Seven ingots lie side by side, 594 mm wide in all, and a gripper lifts them by their two ends; this part goes against one row of ends and under it. Each ingot weighs 12 kg and is 85 mm high, and its end slopes in by 7 mm toward the foot, whose edge has a 4 mm chamfer. As the layer is set down, the layer below comes within 50 mm of the plane through the ingots' upper ends. Two levers, each 20 mm thick and 320 mm apart inside, are welded to the part's back and hook under its foot. In a fast turn the whole layer leans on one side with 1,080 N. The need is 2,000 a year.

Support and stop can be one bent plate: an upright against the ends and a lip under them. The lip reaches 40 mm in, which leaves 10 mm to the layer below. The inside bend radius of 10 mm fits under the ingots' sloping ends.

The plate is 6 mm S355. Half an ingot, 59 N, at the lip's edge bends its root with 2.4 N m; over 84 mm of width that is 5 MPa. The thickness serves against knocks and for welding. The upright is 120 mm high overall, taller than the ingots, and the plate is 760 mm long, so it covers the layer with 83 mm over at each end.

Eight upright slots take out 0.4 kg. They follow a 60 mm pitch but skip the middle and the places where the levers are welded.

Laser cutting makes outline and slots together, and one stroke of the press brake forms the lip.

The part in build123d (millimetres):

```python
"""Jaw plate. Its back lies on x = 0; the lip at its foot carries the ingots' ends."""

from build123d import *

JAW_LENGTH = 760
JAW_THICK = 6
JAW_Z = (-280, -160)
JAW_LIP = 46
JAW_RADIUS = 10
JAW_CORNER = 10
JAW_SLOTS, JAW_SLOT, JAW_SLOT_DROP = (-300, -240, -120, -60, 60, 120, 240, 300), (66, 18), 52


def outline(points):
    """A face through (x, y) or (x, y, corner radius)."""
    if sum(a[0] * b[1] - b[0] * a[1] for a, b in zip(points, points[1:] + points[:1])) < 0:
        points = points[::-1]
    with BuildSketch() as sketch:
        Polygon(*[p[:2] for p in points], align=None)
        for x, y, radius in (p for p in points if len(p) > 2):
            fillet(sketch.vertices().sort_by_distance((x, y, 0))[0], radius)
    return sketch.face()


(low, top), t = JAW_Z, JAW_THICK
with BuildPart() as jaw:
    extrude(Plane.XZ * outline([(0, top), (-t, top), (-t, low + t, JAW_RADIUS), (-JAW_LIP, low + t), (-JAW_LIP, low), (0, low, JAW_RADIUS + t)]), JAW_LENGTH / 2, both=True)
    fillet(jaw.faces().sort_by(Axis.Z)[-1].edges().filter_by(Axis.X), JAW_CORNER)
    with BuildSketch(Plane.YZ):
        with Locations(*[(y, top - JAW_SLOT_DROP) for y in JAW_SLOTS]):
            SlotOverall(*JAW_SLOT, rotation=90)
    extrude(amount=-t, mode=Mode.SUBTRACT)

result = jaw.part
```
